Beside a carrier's battery, one panel has to carry four electrical units: a disconnect socket (two M4 screws 60 mm apart, its plug reaching 75 mm forward), a main fuse (30 mm wide, screws 84 mm apart), a contactor (52 mm, 76 mm apart) and a branch fuse holder (44 mm, 76 mm apart). The datum is an M4 thread in a frame rail. A second one lies 280 mm behind it, and a third, in the rear tube, 326 mm behind and 90 mm inward, all at one height. The battery's bay begins 118 mm inward, cables run 37 mm outward, and the space ends 350 mm behind. Fitters pull the plug by hand. 80 a year.

The three threads make a triangle on the frame, so a flat plate on them needs no legs or bends. I use 144 x 364 mm: from 30 mm outward to 114 mm inward of the datum, which keeps 4 mm from the battery's bay, so the battery can be lifted past it.

The units stand in two rows. The branch fuses and the contactor lie behind one another over the rail. Inward of them come the socket, with free plate ahead for its plug, and behind it the main fuse. Each unit has its two screws tapped straight into the plate, eight M4 threads in all. That sets the thickness: 5 mm of S235 gives seven turns, so the panel needs no nuts underneath, where nobody could hold them. It is also stiff enough for a pull on the plug beyond the rail's edge. Three 4.5 mm holes fix it. The blank is laser-cut, tapped and zinc-plated.

CAD program (build123d, mm):

```python
"""Switch panel. Its origin is its inner front corner."""

from build123d import *

LENGTH = 1600
FRAME_SCREW = 4  # the thread that a wall of the frame holds
RAIL_X = 410
END_TUBE_Y = 34
STRIP_SPAN = 110  # between a pair of threads in the rail, centred on each of STRIPS_Y
STRIPS_Y = (325, 1295)
HORN_Y = 1520
CORNER_SCREW_X = 320  # of the thread in the rear tube, from the carrier's middle
SWITCH_PANEL_X, SWITCH_PANEL_Y, SWITCH_PANEL_T = (296, 440), (1222, 1586), 5
PLUG_AT, FUSE_AT, CONTACTOR_AT, BRANCH_AT = (335, 1350), (335, 1505), (405, 1420), (400, 1310)
PLUG_SCREWS, FUSE_SCREWS, CONTACTOR_SCREWS, BRANCH_SCREWS = 60, 84, 76, 76
CLEAR = {3: 3.4, 4: 4.5, 5: 5.5, 6: 6.6, 8: 9, 10: 11, 12: 13.5, 16: 17.5}
SIDES = (-1, 1)
CUT = Mode.SUBTRACT
SWITCH_PANEL_SCREWS = [(RAIL_X, STRIPS_Y[1] - STRIP_SPAN / 2), (RAIL_X, HORN_Y), (CORNER_SCREW_X, LENGTH - END_TUBE_Y)]
SWITCH_GEAR_SCREWS = [(PLUG_AT[0] + side * PLUG_SCREWS / 2, PLUG_AT[1] + 25) for side in SIDES]
SWITCH_GEAR_SCREWS += [(x, y + side * span / 2) for (x, y), span in ((FUSE_AT, FUSE_SCREWS), (CONTACTOR_AT, CONTACTOR_SCREWS), (BRANCH_AT, BRANCH_SCREWS)) for side in SIDES]

(x0, x1), (y0, y1) = SWITCH_PANEL_X, SWITCH_PANEL_Y
with BuildPart() as panel:
    with BuildSketch():
        RectangleRounded(x1 - x0, y1 - y0, 5, align=(Align.MIN, Align.MIN))
        for d, places in ((CLEAR[FRAME_SCREW], SWITCH_PANEL_SCREWS), (4, SWITCH_GEAR_SCREWS)):
            with Locations(*[(x - x0, y - y0) for x, y in places]):
                Circle(d / 2, mode=CUT)
    extrude(amount=SWITCH_PANEL_T)

result = panel.part
```
